A small robot servo needs the first compound gear of its train, turning on a fixed 2 mm steel pin in grease, 800,000 a year. Heights count from the thrust face under it: the motor's pinion (9 teeth, module 0.25, profile shift +0.4) stands 7.5 mm away and reaches from −1.0 to 1.2, and the driven wheel (47 teeth, module 0.25, shift −0.4) stands 7.5 mm away on another shaft, from 1.8 to 3.1. Another gear rides on the same pin from 3.7 up and must rest on this one, while the output wheel, 16.9 mm over its tips and 10.4 mm away, also begins at 3.7; the motor gives 6 mN m at stall and 15,000 rpm.

The centre distances settle the teeth: 2 × 7.5 / 0.25 = 60 in each mesh, so the wheel has 51 and the pinion 13. The wheel takes a shift of −0.4 and the pinion +0.4, to suit their mates.

At stall the pinion carries 6 × 51/9 = 34 mN m, or 21 N at its 1.63 mm pitch radius. Only 0.39 mm of metal stands between tooth root and bore, so I choose 42CrMo4, hardened. Metal injection moulding makes both sets of teeth in one piece at this volume. The bore is moulded small and reamed to 2.03.

The pinion's tips reach 1.98 mm from the axis, but the output wheel leaves only 1.96. Over the top 0.4 mm the teeth are therefore only 3.2 mm across, 0.36 clear of the wheel, and this end carries the next gear.

The model, in CadQuery:

```python
"""First gear. The thrust face under it lies at z = 4.5; the gear is drawn 0.1 above that, with its end play shared between both ends."""

import math
import cadquery as cq

STAGES = [(0.25, 9, 51), (0.25, 13, 47), (0.3, 10, 40), (0.4, 11, 41)]  # module, pinion, wheel; motor first
SHIFT = 0.4  # in modules; the pinions take it and the wheels give it
BACKLASH, DEDENDUM = 0.2, 1.3  # in modules, for teeth left as moulded and hardened, in moulded seats; the backlash comes off the wheels
PINION_Z = [(3.5, 5.7), (5.7, 8.1), (11.7, 14.3), (8.2, 12.3)]
WHEEL_Z = [(4.6, 5.7), (6.3, 7.6), (12.3, 14.3), (8.2, 11.7)]  # with all end play taken up, 0.3 stays between gears that overlap
THRUST_HUB = (3.2, 0.4)  # diameter and height of the first pinion's end, which carries the third gear and clears the output wheel
MAIN_PIN_D = 2
BORE_PLAY, BORE_LEAD_IN = 0.03, 0.15
MAIN_BORE = MAIN_PIN_D + BORE_PLAY


def turned(profile):
    """Revolves a profile of (radius, z) corners about z."""
    return cq.Workplane("XZ").polyline(profile).close().revolve(360, (0, 0, 0), (0, 1, 0))


def polar(radius, degrees):
    return radius * math.cos(math.radians(degrees)), radius * math.sin(math.radians(degrees))


def teeth(module, count, shift, thinned, z0, z1):
    """An involute spur gear of 20 degrees, with a tooth on +x."""
    pressure = math.radians(20)
    pitch = module * count / 2
    base, root, tip = pitch * math.cos(pressure), pitch + module * (shift - DEDENDUM), pitch + module * (shift + 1)

    def half_tooth(r):
        roll = math.acos(min(base / r, 1))
        return math.degrees((math.pi / 2 + 2 * shift * math.tan(pressure) - thinned) / count + math.tan(pressure) - pressure - math.tan(roll) + roll)

    middle = (base + tip) / 2
    outline = cq.Workplane("XY", origin=(0, 0, z0)).moveTo(*polar(root, -half_tooth(base)))
    for k in range(count):
        at = k * 360 / count
        if k > 0:
            outline = outline.lineTo(*polar(root, at - half_tooth(base)))
        outline = (
            outline
            .lineTo(*polar(base, at - half_tooth(base)))
            .threePointArc(polar(middle, at - half_tooth(middle)), polar(tip, at - half_tooth(tip)))
            .lineTo(*polar(tip, at + half_tooth(tip)))
            .threePointArc(polar(middle, at + half_tooth(middle)), polar(base, at + half_tooth(base)))
            .lineTo(*polar(root, at + half_tooth(base)))
        )
    return outline.close().extrude(z1 - z0)


def pinion(stage):
    return teeth(STAGES[stage][0], STAGES[stage][1], SHIFT, 0, *PINION_Z[stage])


def wheel(stage):
    return teeth(STAGES[stage][0], STAGES[stage][2], -SHIFT, BACKLASH, *WHEEL_Z[stage])


def gear_bore(stage, d, finished):
    """A compound gear's bore is moulded small, between its two lead-ins, and reamed; it is too small to grind."""
    ends = (*WHEEL_Z[stage], *PINION_Z[stage + 1])
    low, high, r, mouth = min(ends), max(ends), d / 2 if finished else d / 2 - 0.15, d / 2 + BORE_LEAD_IN
    return turned([(0, low), (mouth, low), (r, low + mouth - r), (r, high - mouth + r), (mouth, high), (0, high)])


finished = True

(hub_d, hub_h), end = THRUST_HUB, PINION_Z[1][1]
result = (
    wheel(0)
    .union(pinion(1))
    .cut(turned([(hub_d / 2, end - hub_h), (hub_d, end - hub_h), (hub_d, end), (hub_d / 2, end)]))
    .cut(gear_bore(0, MAIN_BORE, finished))
)
```
